The brush deck of a floor scrubber rises and falls on four parallel links, and we need the fixed bracket from which they hang. It is welded to the underside of a flat steel floor plate, the datum for all heights. Two cross pins, 11.9 mm in diameter, lie one above the other at 38 and 88 mm below the plate.

The links run outside the bracket, their bush flanges starting 70.2 mm either side of the middle. Inside, on the upper pin, sits an actuator eye 20.6 wide between two 54 mm spacers, with 1.4 mm of end play in all. The actuator runs to the lower of the two pins at the links' far ends, and is 130 mm long between its pins at the top of the lift. The deck's rear edge lies 478 mm behind the bracket's pins. The actuator can push or pull with 1,500 N; the deck itself weighs about 156 N. Dirty water splashes the area. Yearly need: 400.

Both pins need support on each side of the actuator, and the plate above needs a flat face to weld to. A U does both in one piece: laser-cut from 5 mm S235, folded twice and powder coated with the frame.

The spacers, eye and play add up to 130 mm, so that is the inside width. With two 5 mm cheeks the outside is 140, which leaves 0.2 mm to each bush flange. Folding error and some 0.08 mm of powder on each face can use that up, so the width over the cheeks is checked at both pins and set to between 139.4 and 140.2 mm before coating. The cheeks are 40 mm wide and end 100 mm below the plate, with rounded corners round the lower pin.

The actuator's worst load comes if, near the top of the lift, it pushes the deck's rear edge down onto something that lies in the way. There the actuator lengthens by 50 / 130 mm for each millimetre of fall, so its 1,500 N presses with 1,500 × 50 / 130 = 577 N, and the deck's weight makes that 577 + 156 = 733 N. At 478 mm that is a moment of 350,400 N mm, which links and actuator bring to the two pins as a push and a pull of 350,400 / 50 = 7,008 N; the weight's own moment, which eases this a little, is left out. Each cheek takes half, a pressure of 3,504 / (11.9 × 5) = 59 MPa under each pin. Bending at the root is 175,200 / (5 × 40² / 6) = 131 MPa, a little over half of the 235 MPa at which S235 yields. The 12.2 mm holes are drilled after folding, so that bend error doesn't put them out of line.

CAD program (FreeCAD, mm):

```python
"""Deck hanger. z runs up from the ground under the machine, so the underside of the floor plate lies at z = 295."""

import math
import FreeCAD as App
import Part
from FreeCAD import Vector

FLOOR = 300
FLOOR_T = 5
UNDER = FLOOR - FLOOR_T
CHEEK, CHEEK_T = 70, 5
LINK_R = 11
LINK_GAP = 50
LINK_TOP = 257
PIN_HOLE = 12.2
PX = Vector(1, 0, 0)

PINS = [(0, LINK_TOP), (0, LINK_TOP - LINK_GAP)]


def bend(t):
    """The outside radius of a brake bend in sheet of thickness t."""
    return t + (t if t < 6 else 1.25 * t)


def bent_line(half, web, rim, r):
    """The edges of one face of a U, from rim to rim, with bends of radius r."""
    m = r * (1 - math.sqrt(0.5))
    a, b = Vector(half, 0, rim), Vector(half, 0, web - r)
    c, d = Vector(half - r, 0, web), Vector(r - half, 0, web)
    e, f = Vector(-half, 0, web - r), Vector(-half, 0, rim)
    return [
        Part.LineSegment(a, b).toShape(),
        Part.Arc(b, Vector(half - m, 0, web - m), c).toShape(),
        Part.LineSegment(c, d).toShape(),
        Part.Arc(d, Vector(m - half, 0, web - m), e).toShape(),
        Part.LineSegment(e, f).toShape(),
    ]


def channel(half, web, rim, t):
    """The section of a U: half its outside width, the outside of its web, and the level of its rims."""
    outside = bent_line(half, web, rim, bend(t))
    inside = bent_line(half - t, web - t, rim, bend(t) - t)
    left = Part.LineSegment(Vector(-half, 0, rim), Vector(t - half, 0, rim)).toShape()
    right = Part.LineSegment(Vector(half - t, 0, rim), Vector(half, 0, rim)).toShape()
    return Part.Face(Part.Wire([*outside, left, *reversed(inside), right]))


def cross_holes(shape, d, points, reach=CHEEK):
    pins = [Part.makeCylinder(d / 2, 2 * reach + 2, Vector(-reach - 1, y, z), PX) for y, z in points]
    return shape.cut(pins)


def make_deck_hanger(half=20):
    # The cheeks run at one width to a rounded end about their farther pin
    end = PINS[1][1] - (LINK_R + 1)
    section = channel(CHEEK, UNDER, end, CHEEK_T)
    p = section.translated(Vector(0, -half, 0)).extrude(Vector(0, 2 * half, 0))
    tips = [e for e in p.Edges
            if abs(e.CenterOfMass.z - end) < 0.01 and abs(abs(e.CenterOfMass.y) - half) < 0.01]
    p = p.makeFillet(14, tips)
    return cross_holes(p, PIN_HOLE, PINS)


result = make_deck_hanger()
Part.show(result)
```
